Design the face and hand pull of a drawer that carries a printer out of the side of an office machine. It mounts on the drawer's vertical flange, 1.5 mm thick, which has two 3.4 mm holes 140 mm apart on a level line. From the first hole, the flange runs from −24 to 158 mm along and from −12 to 15 mm in height. Free room runs from −40 to 209 mm along and from −34 to 60 mm in height, and the part may stand out 25 mm from the flange's face. From 23 mm up, the printer's case lies 5 mm behind that face. Opening takes a pull of 30 N by the fingers. The face is seen, so it should show no fixings. 300 a year.

A seen face with a pull for fingers suits a single piece of 1.5 mm DC01 steel, laser-cut, bent and powder-coated.

Two M3 studs pressed flush into it pass through the flange's holes and take nuts behind, so the front shows no screw heads. The plate is 223 mm long. Its middle rises to 43 mm above the holes, in front of the printer's case, and one end has a leg that reaches down. The plate has no holes but the studs' two, since any other would show in the face.

The pull is a lip 72 mm wide at the lower edge, which takes four fingers. It runs outward and then turns up by 15 mm, leaving at least 14 mm between lip and plate for the fingertips. A pull of 30 N at its upper edge, about 15 mm above the lip's base, gives 30 × 15 / (72 × 1.5² / 6) = 17 MPa, so a hard tug won't bend it either.

The model, in build123d:

```python
"""Drawer front.

x runs along the flange, y into the machine and z up. The brief's first hole is at x = 240, z = 64, and the flange's face at y = 17.
"""

import math
from build123d import *

FRAME_T = 2
PANEL_T = 1.5
M3 = 3
BASE_FRONT = 451
BASE_LEFT = 15.5
MID = 221
SLIDE_T = 12.7
DRAWER_REAR = 213
DRAWER_FRONT = BASE_FRONT - FRAME_T - SLIDE_T
DRAWER_TOP = 79.5
WAYS = {"+X": (1, 0, 0), "-X": (-1, 0, 0), "+Y": (0, 1, 0), "-Y": (0, -1, 0), "+Z": (0, 0, 1), "-Z": (0, 0, -1)}
CUT = Mode.SUBTRACT


def at(point, way, x_way=None):
    """The place at point whose z axis looks along way."""
    way, x_way = WAYS.get(way, way), WAYS.get(x_way, x_way)
    return Plane(point, x_way or ((0, 1, 0) if abs(way[0]) == 1 else (1, 0, 0)), way).location


def across(xz, y=MID, side=1):
    """The place at (x, z) and that y, looking along +y (side 1) or -y (side -1)."""
    return at((xz[0], y, xz[1]), (0, side, 0))


FRONT_STUDS = [across((x, 64), BASE_LEFT) for x in (240, 380)]


def rounded(points, closed):
    """The edges of a polyline; a third number rounds that corner."""
    spots, ends = [Vector(p[0], p[1]) for p in points], []
    for k, point in enumerate(points):
        here = spots[k]
        if len(point) < 3 or not point[2]:
            ends.append((here,))
            continue
        back, on = (spots[k - 1] - here).normalized(), (spots[(k + 1) % len(spots)] - here).normalized()
        half = math.radians(back.get_angle(on)) / 2
        reach = point[2] / math.tan(half)
        ends.append((here + back * reach, here + (back + on).normalized() * (point[2] / math.sin(half) - point[2]), here + on * reach))
    edges = []
    for k, end in enumerate(ends):
        if len(end) == 3:
            edges.append(Edge.make_three_point_arc(*end))
        if (closed or k + 1 < len(ends)) and (ends[(k + 1) % len(ends)][0] - end[-1]).length > 1e-6:
            edges.append(Edge.make_line(end[-1], ends[(k + 1) % len(ends)][0]))
    return edges


def outline(*points):
    """A face from its corners."""
    area = sum(a[0] * b[1] - a[1] * b[0] for a, b in zip(points, points[1:] + points[:1]))
    return Face(Wire(rounded(points if area > 0 else points[::-1], True)))


def side_plane(y):
    return Plane.XZ.offset(-y)


def prism(axis, face, start, end):
    """A face drawn in (y, z), (x, z) or (x, y), run along X, Y or Z from start to end."""
    plane = {"X": Plane.YZ.offset(start), "Y": side_plane(start), "Z": Plane.XY.offset(start)}[axis]
    return Solid.extrude(plane * face, Vector(WAYS["+" + axis]) * (end - start))


def strip(path, t):
    """The section of a sheet bent along path, its thickness to the left (to the right if t is negative); a third number is that bend's inside radius."""
    spots = [Vector(p[0], p[1]) for p in path]
    normals = [Vector(0, 0, 1).cross((b - a).normalized()) for a, b in zip(spots, spots[1:])]
    near, far = [path[0][:2]], [tuple(spots[0] + normals[0] * t)[:2]]
    for point, spot, a, b in zip(path[1:], spots[1:], normals, normals[1:]):
        inner, outer_face = point[2] if len(point) > 2 else abs(t), a.cross(b).Z * t > 0
        moved = spot + (a + b) * (t / (1 + a.dot(b)))
        near.append((spot.X, spot.Y, inner + abs(t) * outer_face))
        far.append((moved.X, moved.Y, inner + abs(t) * (not outer_face)))
    return outline(*near, path[-1][:2], tuple(spots[-1] + normals[-1] * t)[:2], *far[::-1])


def bent(axis, path, t, start, end):
    """A flange or profile of sheet whose bends run along that axis."""
    return prism(axis, strip(path, t), start, end)


def holes(places, d, depth=6):
    """Drills along the places' axes, from just above each to that depth under it."""
    return [Solid.make_cylinder(d / 2, depth + 0.1, Plane.XY.offset(-depth)).moved(place) for place in places]


t, top = PANEL_T, DRAWER_TOP
with BuildPart() as front:
    add(prism("Y", outline((DRAWER_REAR, 50), (401, 50, 2), (401, 67, 2), (427, 67, 2), (431, 38), (DRAWER_FRONT, 38), (DRAWER_FRONT, top), (393, top),
                           (393, 107, 5), (298, 107), (298, 97), (265, 97), (265, top), (DRAWER_REAR, top)), BASE_LEFT, BASE_LEFT + t))
    add(bent("X", [(BASE_LEFT + t, 55), (BASE_LEFT + t, 47), (0, 47), (-3.5, 62)], -t, 290, 362))  # pull lip
    add(holes([stud * Pos(Z=t) for stud in FRONT_STUDS], M3), mode=CUT)

result = front.part
```
